The cable room in a robot's wrist has a round service opening, Ø54, in a flat machined seat of Ø75. We need a cover for it that keeps coolant mist out and comes off with a hex key when a fitter checks the leads.

The seat has three M3 threads at a radius of 33.5 mm, at -15°, 90° and 195°. When the arm folds, another part of it passes 13.5 mm above the seat, so the cover and everything on it must stay within 7 mm of the seat. It carries no load beyond a knock from a workpiece. 400 a year are needed.

A plain disc does the job, turned and parted from 6061-T6 bar: Ø73 and 3.5 mm thick, which leaves 10 mm to the passing arm. A spigot, Ø53.8 and 1.5 mm high, centres it in the opening, so the three screws only hold it down.

Just outside the spigot lies a groove for an O-ring of 1.5 mm cord. It is 1.2 mm deep, which squeezes the cord by 20% when the disc is pulled flat, and 2.3 mm of metal remains behind it. The ring lies inside the screw circle, so the screw holes need no seals of their own.

The heads sit in Ø6.5 notches, 2 mm deep, that just break through the rim. M3 button heads are 1.65 mm high, so they stay below the face and catch nothing. A 1.5 mm radius rounds the outer edge.

CAD program (build123d, mm):

```python
"""Wrist cap. The seat is z = 0, and z runs into the opening, so the outer face lies at z = -3.5."""

import math
from dataclasses import dataclass
from build123d import *

J2_HEIGHT = 403
UPPER_LENGTH = 700
FORE_LENGTH = 610
UPPER_OFFSET = 95
FORE_OFFSET = 111
J2_LEAN = 30
J3_BEND = 90
LEAD = 0.5
PITCH = {2.5: 0.45, 3: 0.5, 4: 0.7, 5: 0.8, 6: 1, 8: 1.25, 10: 1.5}
CLEARANCE = {2.5: 2.9, 2.9: 3.4, 3: 3.4, 4: 4.5, 5: 5.5, 6: 6.6, 8: 9}
COUNTERBORE = {2.5: 5, 2.9: 6.5, 3: 6.5, 4: 8, 5: 10, 6: 11, 8: 14}
CORD, GROOVE_WIDTH, GROOVE_DEPTH = 2, 2.8, 1.6  # O-rings, squeezed 20%
CAP_R = 36.5
CAP_SEAT = -42.5
CAP_THICK = 3.5
CAP_SCREW_R, CAP_SCREW_ANGLES = 33.5, (-15, 90, 195)
CAP_NOTCH_D, CAP_RING_R, CAP_CORD = 6.5, 28.4, 1.5
WRIST_MOUTH_R = 27
WORLD, ALONG_Y, FLIP = Location(), Rot(-90, 0, 0), Rot(180, 0, 0)
ON_SHOULDER = Pos(0, 0, J2_HEIGHT)
ON_HUB = ON_SHOULDER * Pos(0, UPPER_OFFSET, 0) * Rot(0, J2_LEAN, 0)
ON_RING = ON_HUB * Pos(0, 0, UPPER_LENGTH)
ON_ELBOW = ON_RING * Pos(0, FORE_OFFSET, 0) * Rot(0, -J3_BEND, 0)
ON_WRIST = ON_ELBOW * Pos(0, 0, FORE_LENGTH)
AT_WRIST_CAP = ON_WRIST * Pos(0, CAP_SEAT, 0) * ALONG_Y


def polar(r, angles):
    return [(r * math.cos(math.radians(a)), r * math.sin(math.radians(a))) for a in angles]


def on(frame, z, spots, way=1):
    """Places on a face of a frame, looking up (1) or down (-1) its z."""
    return [frame * Pos(x, y, z) * (FLIP if way < 0 else WORLD) for x, y in spots]


def within(frame, places):
    return [frame.inverse() * place for place in places]


@dataclass(frozen=True)
class Screws:
    """A set of screws. places lie on the tapped face and look toward the heads; grip is what they clamp; through is the thickness of a wall that is tapped through;
    washer is the diameter and thickness of a captive, hardened washer; fine is a fine thread's pitch."""
    d: float
    length: float
    grip: float
    places: list
    standard: str = "ISO4762"
    through: float = 0
    washer: tuple = (0, 0)
    fine: float = 0

    @property
    def pitch(self):
        return self.fine or PITCH[self.d]

    @property
    def depth(self):
        return self.through or math.ceil(self.length - self.washer[1] - self.grip + 1.5 * self.pitch)

    @property
    def bore(self):
        return COUNTERBORE[self.d]

    def faces(self, frame=WORLD):
        return within(frame, self.places)

    def seats(self, frame=WORLD):
        return [place * Pos(0, 0, self.grip) for place in self.faces(frame)]

    def threads(self, frame):
        return [{"male": False, "d": self.d, "pitch": self.pitch, "from": place.position, "to": (place * Pos(0, 0, -self.depth)).position} for place in self.faces(frame)]


WRIST_CAP_SCREWS = Screws(3, 6, 1.5, on(AT_WRIST_CAP, 0, polar(CAP_SCREW_R, CAP_SCREW_ANGLES), -1), "ISO7380")
DOWN = (Align.CENTER, Align.CENTER, Align.MAX)


def outline(points, plane=Plane.XY):
    """A closed sketch through (u, v), (u, v, corner radius) or (u, v, -chamfer)."""
    if sum(a[0] * b[1] - a[1] * b[0] for a, b in zip(points, points[1:] + points[:1])) < 0:
        points = points[::-1]
    with BuildSketch(plane) as sketch:
        Polygon(*[p[:2] for p in points], align=None)
        for p in points:
            if len(p) > 2:
                corner = sketch.vertices().sort_by_distance(p[:2])[0]
                fillet(corner, p[2]) if p[2] > 0 else chamfer(corner, -p[2])
    return sketch.sketch


def about_z(points):
    """A half section (r, z), to revolve about Z."""
    return outline(points, Plane.XZ)


def face_groove(r, z, way, cord=CORD):
    """The section of an O-ring groove in a face at z that looks up (1) or down (-1)."""
    half, floor = GROOVE_WIDTH / 2 * cord / CORD, z - way * GROOVE_DEPTH * cord / CORD
    return about_z([(r - half, z), (r + half, z), (r + half, floor), (r - half, floor)])


def holes(places, d, depth):
    """Plain holes in the piece being built, down each place's z."""
    with Locations(*places):
        Cylinder(d / 2, depth, align=DOWN, mode=Mode.SUBTRACT)


def passed(screws, frame, sunk=0, grip=None):
    """The clearance holes of a set of screws; sunk: how deep the heads lie in counterbores."""
    holes(screws.seats(frame), CLEARANCE[screws.d], grip or screws.grip)
    if sunk:
        holes([seat * Pos(0, 0, sunk) for seat in screws.seats(frame)], screws.bore, sunk)


WRIST_CAP_SECTION = [(0, -CAP_THICK), (CAP_R, -CAP_THICK, 1.5), (CAP_R, 0), (WRIST_MOUTH_R - 0.1, 0), (WRIST_MOUTH_R - 0.1, 1.5, -LEAD), (0, 1.5)]

with BuildPart() as part:
    revolve(about_z(WRIST_CAP_SECTION))
    revolve(face_groove(CAP_RING_R, 0, 1, CAP_CORD), mode=Mode.SUBTRACT)
    passed(WRIST_CAP_SCREWS, AT_WRIST_CAP)
    holes([seat * Pos(0, 0, 3) for seat in WRIST_CAP_SCREWS.seats(AT_WRIST_CAP)], CAP_NOTCH_D, 3)  # notches for the heads

result = part.part
```
